Inside a servo motor's encoder, the spindle turns a glass code disc at up to 4,000 rpm. Distances run from the end face of the motor's shaft. A coupling tongue, 22 mm long and 4.10 ± 0.05 mm over its sprung pads, reaches to 5.1 mm and must drive the spindle without play, and it enters blind. Two 8 × 16 × 5 bearings, with the wide radial play MC5 that a press fit on the spindle needs, sit at 9 to 14 and 18 to 23 mm, with a 20 N spring pushing their outer rings apart. The disc's hub, with an 8 mm bore, is bonded on from 23 to 28.5 mm. In front of the bearings, 50 mm diameter is free up to 8.7 mm. It runs at up to 110 °C; 12,000 a year.

Everything on this spindle is round except the coupling slot, so it is turned from 303 bar, which cuts cleanly and doesn't rust. The slot is milled and the journal ground.

The head is 23 mm across to support the whole 22 mm tongue. Its slot is 4 ± 0.03 mm wide, narrower than the pads at every tolerance, so they stay sprung. It is 4.7 mm deep, which leaves 0.8 mm beyond the tongue and a 2 mm floor. Chamfers 0.5 mm wide at its mouth guide the tongue in.

A single 8.006 mm journal takes both bearings with a light press. A 10 mm shoulder stops the first inner ring without touching the bearing's shield, and a 1 mm relief beside it lets the grinding wheel run out. The nose for the hub is 7.97 mm, which leaves 0.03 mm for adhesive.

The part in FreeCAD (millimetres):

```python
"""Encoder spindle, built about z. The end face of the motor's shaft is at z = 295."""

import math
import FreeCAD as App
import Part
from FreeCAD import Vector

small_bearing, small_bearing_z, small_spring_h = (8, 16, 5), 304, 4  # two 688, which a spring between their outer rings preloads back to back
shaft_end = 295
slider_d = 22
slot_w = 4
slot_depth = 4.7
slider_gap = 0.6
slot_lead, slot_lead_angle = 0.5, 30
spindle_z = shaft_end + 2 * slider_gap
hub_z = small_bearing_z + 2 * small_bearing[2] + small_spring_h
disc_z = hub_z + 4
disc_t = 1
spindle_end = disc_z + disc_t + 0.5


def lean(height, angle):
    return height * math.tan(math.radians(angle))


def outline(corners, y=0):
    """A face through corners (u, v), in x and z. At y = 0 it is a half section, in r and z."""
    points = [Vector(u, y, v) for u, v in corners]
    return Part.Face(Part.makePolygon(points + points[:1]))


spindle_d = small_bearing[0] + 0.006
hub_bore = 8
hub_play = 0.03
spindle_relief = 1


def spindle_corners():
    rim, head, journal, nose, neck = slider_d / 2 + 0.5, small_bearing_z - 1.1, spindle_d / 2, (hub_bore - hub_play) / 2, small_bearing_z + spindle_relief
    return [(rim - 0.5, spindle_z), (rim, spindle_z + 0.5), (rim, head), (5, head), (5, small_bearing_z), (3.8, small_bearing_z), (3.8, neck), (journal, neck),
            (journal, hub_z), (nose, hub_z), (nose, spindle_end - 0.5), (nose - 0.5, spindle_end)]


spindle = outline([(0, spindle_z), *spindle_corners(), (0, spindle_end)]).revolve(Vector(0, 0, 0), Vector(0, 0, 1), 360)
flank = [(slot_w / 2 + slot_lead, spindle_z), (slot_w / 2, spindle_z + lean(slot_lead, 90 - slot_lead_angle)), (slot_w / 2, spindle_z + slot_depth)]
slot = outline(flank + [(-x, z) for x, z in flank[::-1]], -slider_d).extrude(Vector(0, 2 * slider_d, 0))

result = spindle.cut(slot)
Part.show(result)
```
